Closes the battery bay in the belly of a toy quadcopter. In mm, from the centre of the bay's mouth; z goes up into the bay.

- Mouth 27.9 x 43.5 with 5.5 corners. The door lies flush.
- At the rear a ledge 19 wide and 1.2 thick reaches in to y 19.5.
- At (0, -18.7) a boss ends at z 5.7, with an M1.6 insert from z 6.7.
- Screw: M1.6 x 8, necked to 1.15 for 5.5 under its 3.2 head. It must stay with the open door, as the toy standard asks.
- Cell underside at z 2.7, with a foam pad 10 x 18 x 2 centred at y 1.
- Battery leads, 1.2 thick, run under the cell at x ±9.5 and ±10.9 and must not be crushed. Ahead of y -5 they slant inward, across x ±7.3.
- The cell presses with 50 N in a drop.
- Air should reach the cell.
- 200,000 a year.

With 50 N arriving as a knock, the door should flex, not crack: polypropylene, injection moulded.

It is a tray. The floor is 1.2 mm thick, and a tapered lip up to 5.7 mm high stiffens it, centres it in the mouth and seats on the screw boss. Toward the rear the lip runs out in a ramp, so the door can swing in under the cell.

A tongue 18.4 mm wide and 1 mm thick hooks 2 mm over the ledge. It takes about half the load: 25 N at 1.15 mm from its root gives about 9 MPa.

The screw's collar is tapped M1.6. The thread is driven through once, and then the thin neck runs free in the collar, so the screw cannot fall out. The collar's bore is moulded at 1.25 mm, which leaves plastic for the tap and still clears the 1.15 mm neck. A bore of 1.6 mm, the thread's full diameter, would leave nothing to tap and let the screw drop straight through.

Two ribs at x ±7.3 stand 0.25 mm short of the cell, between pad and leads. They catch the cell before it crushes the wires. Two slots, 9 x 1.6 mm, let air in.

The model, in CadQuery:

```python
"""Battery door. z = 0 is its outer face. A deep tapered lip centres and stiffens it, and it lies flush, with no edge to lift"""

import math
import cadquery as cq

WALL = 1.0
DRAFT = 1.5
FINE_DRAFT = 0.75  # deep walls and bores
ROOT = 0.3  # radius of hidden inside corners
GAP = 0.15  # between mouldings that nest
BAY_BOTTOM = 11.8
SEAM = 22.5  # roof of the bay; like BAY_BOTTOM and DOOR_LIP_TOP, a height above the ground
BAY_W, BAY_L, BAY_CORNER, BAY_WALL = 30, 45.6, 6.6, 1.2
CELL_T = 8
CELL_Z = SEAM - CELL_T
CELL_PLAY = 0.25
DOOR_T, DOOR_LIP, DOOR_LIP_TOP, DOOR_TAPER, DOOR_RAMP = 1.2, 1.15, 17.5, 4, 7  # a tray, flush in the bay's mouth
DOOR_RIB_X, DOOR_RIB_Y, DOOR_SLOT, DOOR_SLOT_Y = 7.3, -4, (9, 1.6), 12.5
DOOR_SCREW, DOOR_BOSS, DOOR_COLLAR = (0, -18.7), 5.4, 1.6
DOOR_THREAD = 1.6
DOOR_BORE = 1.25  # the collar's bore as moulded, before it is tapped
LEDGE_W = 19
LEDGE_Y = 19.5
TONGUE_L = 2


def down(z):
    return cq.Plane(origin=(0, 0, z), xDir=(1, 0, 0), normal=(0, 0, -1))


def lean(height, draft=DRAFT):
    """How far a drafted wall leans over that height."""
    return height * math.tan(math.radians(draft))


def core(sketch, plane, height, draft=DRAFT, radius=ROOT):
    """A drafted core with rounded edges at its end."""
    end = cq.selectors.DirectionMinMaxSelector(plane.zDir)
    return cq.Workplane(plane).placeSketch(sketch).extrude(height, taper=draft).faces(end).edges().fillet(radius)


def bay_outline(inset=0.0):
    return cq.Sketch().rect(BAY_W - 2 * inset, BAY_L - 2 * inset).vertices().fillet(BAY_CORNER - inset)


def ledge_notch(height):
    """The door's notch round the ledge, through which the steel from below forms the tongue."""
    return cq.Workplane("XY").center(0, LEDGE_Y - GAP + TONGUE_L).rect(LEDGE_W + 2 * GAP, 2 * TONGUE_L).extrude(height)


inset, top, rib = BAY_WALL - lean(SEAM - BAY_BOTTOM, FINE_DRAFT) + GAP, DOOR_LIP_TOP - BAY_BOTTOM, CELL_Z - CELL_PLAY - BAY_BOTTOM
heel, toe, under = LEDGE_Y - GAP, LEDGE_Y + TONGUE_L, DOOR_T + 0.05

room = core(bay_outline(inset + DOOR_LIP - lean(top - DOOR_T, 0.5)), down(top), top - DOOR_T, 0.5)
ramp = (  # the lip runs out in a ramp, where it swings under the cell's end
    cq.Workplane("YZ")
    .polyline([(heel - DOOR_RAMP, top), (heel, under + WALL), (BAY_L / 2, under + WALL), (BAY_L / 2, top)])
    .close()
    .extrude(BAY_W / 2, both=True)
)
boss = cq.Workplane(obj=cq.Solid.makeCone(DOOR_BOSS / 2, DOOR_BOSS / 2 - lean(top), top, cq.Vector(*DOOR_SCREW, 0)))
root = cq.Workplane("XY").center(0, heel - WALL / 2).rect(BAY_W, WALL).extrude(under + WALL)  # root of the tongue
room = room.union(ramp).cut(boss).cut(root)
rib_end = heel - WALL / 2
for x in (-DOOR_RIB_X, DOOR_RIB_X):  # ribs that take the cell's weight in a knock, and keep it off the leads
    room = room.cut(
        cq.Workplane("XY")
        .center(x, (DOOR_RIB_Y + rib_end) / 2)
        .rect(WALL, rib_end - DOOR_RIB_Y)
        .extrude(rib, taper=DRAFT)
    )

door = cq.Workplane("XY").placeSketch(bay_outline(inset)).extrude(top, taper=DOOR_TAPER)
door = door.cut(room).cut(ledge_notch(top))
tongue = (  # tongue, with a ramp that rides up on the ledge
    cq.Workplane("YZ")
    .polyline([(heel, under), (toe - 0.6, under), (toe, under + 0.35), (toe, under + WALL), (heel, under + WALL)])
    .close()
    .extrude(LEDGE_W / 2 - 0.3, both=True)
)
slots = (  # cooling slots
    cq.Workplane("XY")
    .pushPoints([(0, -DOOR_SLOT_Y), (0, DOOR_SLOT_Y)])
    .slot2D(*DOOR_SLOT)
    .extrude(DOOR_T)
)
door = door.union(tongue).cut(slots)
# Recess for the screw's head; the collar in which its neck runs free, and which keeps it once tapped; and the well that its thread draws back into
screw = cq.Workplane("XY", origin=(*DOOR_SCREW, 0))
door = door.cut(screw.circle(DOOR_THREAD + 0.2).extrude(DOOR_T))
door = door.cut(screw.circle(DOOR_BORE / 2).extrude(top))
well = cq.Solid.makeCone(
    DOOR_THREAD - 0.2,
    DOOR_THREAD - 0.1,
    top - DOOR_T - DOOR_COLLAR,
    cq.Vector(*DOOR_SCREW, DOOR_T + DOOR_COLLAR),
)
door = door.cut(cq.Workplane(obj=well))

result = door
```
